An open-frame underwater vehicle stands on two upright sides, which carry four of its thrusters and serve as lifting handles. Design one side to suit both.

Datum: y runs aft, z up from the ground, in mm.

- Cross rods, 6.35 diameter, M4: (-216, 246), (-209, 114.5), (-120, 16), (58, 16), (217, 197), (226, 52).
- 20 mm square cross bars, M5: (-103, 96), (107, 96). The rear one can pull aft with 156 N.
- Thruster pads, 40 x 30; their four M3 screws lie in 19 mm diamonds centred at (-176, 154) and (70, 154). Each pushes 45 N along the plate, 49.5 mm from its face.
- Foam blocks, 84 x 70: one bonded inside at (-71, 155); two tied outside at (-2, 153) and (180, 143), with ties at y = -26, 9, 156 and 191.
- The lowest thruster reaches down to z = 8.
- Transport case: 600 long, 350 high.
- Fresh and salt water; 400 a year.

Everything mounts on one plane, so a flat sheet is enough: 5.5 mm acrylic, laser cut, with no mould for 400 a year. The fine M3 holes are drilled in a jig.

A solid band at least 80 mm deep carries both pads and the foam. A thruster bends it with 45 x 49.5 = 2.2 N m, about 15 MPa if only the pad's 30 mm width works. The cross bar's pull puts 156 / (5 x 5.5) = 5.7 MPa on its hole.

Windows above and below the band let water through and give the ties a way round. The rail left under the arched top is about 16 to 21 mm deep and serves as the handle. Window corners have 4 mm radii and outer corners 22 mm, because acrylic cracks from sharp notches. The plate is 483 x 267 mm and stands on a flat keel, which keeps the lowest thruster 8 mm off the ground.

The part in CadQuery (millimetres):

```python
"""Side plate, drawn flat: x here is the brief's y, y is the brief's z, and the thickness runs along z."""

import math
import cadquery as cq

SHEET = 5.5
FRAME_LENGTH, FRAME_HEIGHT = 483, 267
NOSE_Y, STERN_Y = -FRAME_LENGTH / 2, FRAME_LENGTH / 2
CROWN_Y, CROWN_R = -130, 1025
CHIN_Z, KEEL_FRONT_Y, KEEL_REAR_Y, HEEL_Z = 112, -124, 60, 38
PLATE_CORNER_R, WINDOW_CORNER_R = 22, 4
POST_Y = -203
UPPER_SILL_Z, LOWER_LINTEL_Z, LOWER_SILL_Z = 205, 100, 27
WINDOWS = [
    [(POST_Y, UPPER_SILL_Z), (-142, UPPER_SILL_Z), (-110, 246), (POST_Y, 246)],
    [(-94, UPPER_SILL_Z), (42, UPPER_SILL_Z), (14, 237), (-66, 245)],
    [(62, 232), (90, 194), (203, 181), (203, 195)],
    [(-204, 112), (-140, 49), (-124, 82), (-140, 112)],
    [(-102, LOWER_SILL_Z), (14, LOWER_SILL_Z), (22, LOWER_LINTEL_Z), (-78, LOWER_LINTEL_Z)],
    [(48, LOWER_SILL_Z), (208, 58), (208, LOWER_LINTEL_Z), (140, LOWER_LINTEL_Z), (120, 78), (48, 78)],
]
STANDOFFS = [(-216, 246), (-209, 114.5), (-120, 16), (217, 197)]  # the vehicle's dry housing, a tube 114.3 across, slides out forward between the first two
STANDOFFS += [(58, 16), (226, 52)]  # lower rear pair
M3_CLEAR, M4_CLEAR, M5_CLEAR = 3.4, 4.5, 5.5
BAR_Z = 96
FRONT_BAR_Y = -103
REAR_BAR_Y = 107
PAD_PITCH = 19
FRONT_PAD = (-176, 154)
MAIN_PAD = (70, 154)  # its screws lie between the floats


def polar(radius, angle):
    return radius * math.cos(math.radians(angle)), radius * math.sin(math.radians(angle))


def diamond(x, y):
    """The four screws of a thruster's pad."""
    return [(x + u, y + v) for u, v in (polar(PAD_PITCH / 2, 90 * k) for k in range(4))]


def crown(y):
    """Height of the side plate's arched top."""
    return FRAME_HEIGHT - CROWN_R + math.sqrt(CROWN_R**2 - (y - CROWN_Y) ** 2)


bow, stern = (NOSE_Y, crown(NOSE_Y)), (STERN_Y, crown(STERN_Y))
plate = (
    cq.Workplane("XY")
    .polyline([bow, (NOSE_Y, CHIN_Z), (KEEL_FRONT_Y, 0), (KEEL_REAR_Y, 0), (STERN_Y, HEEL_Z), stern])
    .threePointArc((CROWN_Y, FRAME_HEIGHT), bow)
    .close()
    .extrude(SHEET)
    .edges("|Z")
    .fillet(PLATE_CORNER_R)
)

for corners in WINDOWS:
    window = cq.Workplane("XY").polyline(corners).close().extrude(SHEET).edges("|Z").fillet(WINDOW_CORNER_R)
    plate = plate.cut(window)

plate = (
    plate.faces(">Z")
    .workplane(origin=(0, 0, 0))
    .pushPoints(STANDOFFS)
    .hole(M4_CLEAR)
    .pushPoints([(FRONT_BAR_Y, BAR_Z), (REAR_BAR_Y, BAR_Z)])
    .hole(M5_CLEAR)
    .pushPoints(diamond(*FRONT_PAD) + diamond(*MAIN_PAD))
    .hole(M3_CLEAR)
)

result = plate
```
